A sleeve round our vibrating blade holds soft material down as it cuts. Heights are from its sole in the lowest position, on the blade's axis.

It slides on a fixed 21.95 mm barrel that starts at z = 40, and must rise 24 mm. Two plain bearings, 24 mm outside and 10 mm long, go between them. A 28 mm spring of 1.5 mm wire presses on its top at z = 75 with 6 to 25 N. An M3 screw at z = 57.5 on the +x side runs in a slot in the barrel and keeps the sleeve on.

The blade sits in an 11 mm collar from z = 26 to 38.5. Its set screw, at z = 32, must be reached from the front with the sleeve in place. The sole glides over fabric, foam and leather up to 22 mm thick, and over the edges of thin sheet. Two hundred a year.

The sole rubs on finished material all day, so I want a smooth metal that turns cleanly: C360 brass, turned from 30 mm bar and polished.

The nose makes it climb. From a 14 mm flat the sole rises at about 20 degrees to 22 mm, then tapers out to the full 30 mm at z = 16. An edge up to 1.5 mm high meets the shallow slope and lifts the cap.

Inside, a 12 mm hole lets the blade's 11 mm collar through when the cap is up. The step above it, at z = 16, meets the barrel after exactly 24 mm and stops the travel. The bearings sit at z = 40 to 50 and 65 to 75, which guides the cap over 35 mm.

The wall there is 3 mm, enough for six turns of the M3 stop screw. A 4 mm hole in front, at z = 32, passes the key for the blade.

The part in CadQuery (millimetres):

```python
"""Presser cap."""

import cadquery as cq

BUSHES_Z = (40, 104)
BLADE_SCREW_Z = 32
PRESSER_TRAVEL, PRESSER_SCREW_Z, SPRING_Z = 24, 57.5, (75, 112)
PRESSER_BUSHES = (40, 65)  # guided over 35 mm
PRESSER_NOSE = [(14, 0), (22, 1.5), (30, 16)]  # (diameter, z): a sole dished by 20 degrees, which rides up a sheet's edge, then the taper

chamfer = 0.3
outside = 30 / 2
rod, bush, spring = 12 / 2, 23 / 2, 24 / 2
shoulder = BUSHES_Z[0] - PRESSER_TRAVEL
top = SPRING_Z[0]
rim = outside + 1

profile = [
    *((d / 2, z) for d, z in PRESSER_NOSE),
    (outside, top - chamfer),
    (outside - chamfer, top),
    (spring + chamfer, top),
    (spring, top - chamfer),
    (spring, PRESSER_BUSHES[0]),
    (bush, PRESSER_BUSHES[0]),
    (bush, shoulder),
    (rod + chamfer, shoulder),
    (rod, shoulder - chamfer),
    (rod, chamfer),
    (rod + chamfer, 0),
]

cap = cq.Workplane("XZ").polyline(profile).close().revolve(360, (0, 0, 0), (0, 1, 0))

# Tapped hole for the M3 presser screw
cap = cap.cut(cq.Workplane("YZ", origin=(0, 0, PRESSER_SCREW_Z)).circle(3 / 2).extrude(rim))

# the blade is changed through this, with the cap on
cap = cap.cut(cq.Workplane("XZ", origin=(0, 0, BLADE_SCREW_Z)).circle(4 / 2).extrude(rim))

result = cap
```
